Germicidal lamps stand upright in open-topped sleeves on a mobile robot. This part closes a sleeve and stops the lamp from shaking out of its socket below.

- Datum: the sleeve's mouth, on its axis.
- Sleeve: 42 mm outside. Its bore is 35.4 mm, and narrows from 15 mm below the mouth.
- A 3.4 mm hole goes through the sleeve's side, 7 mm below the mouth, for one M3 × 10 screw.
- The lamp's ceramic end lies 16 mm below the mouth. It needs 1 to 3 mm of free play, as it grows with heat. Its pins are 7 mm long.
- Staff remove the part by hand at each lamp change, standing beside the robot.
- It is the robot's highest point and gets UV-C from below.
- Production: 80 a year.

The end play sets the spigot's length. At 14 mm it stops 2 mm above the lamp, so the pins stay at least 5 mm in their socket, and it ends before the bore narrows.

The spigot is 35 mm in diameter, 0.2 mm clear all round, with a 1 mm chamfer to find the bore. The head matches the sleeve's 42 mm. It is 12 mm high, enough for fingers to grip, and its top edge is rounded to 6 mm because people reach past it.

One M3 cross thread, 9 mm deep, takes the screw through the sleeve's wall. About 6.5 mm of it engage.

All surfaces are round, so it is turned from a solid slug. Aluminium 6061-T6 does not age under the lamp, and black anodising protects it.

CAD program (build123d, mm):

```python
"""Cap. Closes the sleeve, and keeps the lamp in its socket, with 2 mm of end play."""

from build123d import *

DOWN = (Align.CENTER, Align.CENTER, Align.MAX)
PITCH = {3: 0.5, 4: 0.7, 5: 0.8, 6: 1, 8: 1.25}
FITTING_D = 42
CAP_H, CAP_R, CAP_SPIGOT, CAP_SPIGOT_L, CAP_SCREW_DROP, CAP_THREAD = 12, 6, 35, 14, 7, 9


def facing(point, normal, x_dir=None):
    return Plane(origin=point, x_dir=x_dir, z_dir=normal).location


def lathe_section(points):
    """Half section (radius, z) of a round piece."""
    with BuildSketch(Plane.XZ) as section:
        with BuildLine():
            Polyline(*points, close=True)
        make_face()
    return section.sketch


CAP_PROFILE = [(CAP_SPIGOT / 2 - 1, -CAP_SPIGOT_L), (CAP_SPIGOT / 2, 1 - CAP_SPIGOT_L), (CAP_SPIGOT / 2, 0), (FITTING_D / 2, 0)]
CAP_SCREW_AT = facing((0, CAP_SPIGOT / 2, -CAP_SCREW_DROP), (0, 1, 0))

with BuildPart() as cap:
    revolve(lathe_section([(0, -CAP_SPIGOT_L), *CAP_PROFILE, (FITTING_D / 2, CAP_H), (0, CAP_H)]), Axis.Z)
    fillet(cap.edges().group_by(Axis.Z)[-1], CAP_R)
    with Locations(CAP_SCREW_AT):
        Cylinder(3 / 2, CAP_THREAD, align=DOWN, mode=Mode.SUBTRACT)
        Cylinder((3 - PITCH[3]) / 2, CAP_THREAD + 3 * PITCH[3], align=DOWN, mode=Mode.SUBTRACT)

result = cap.part
```
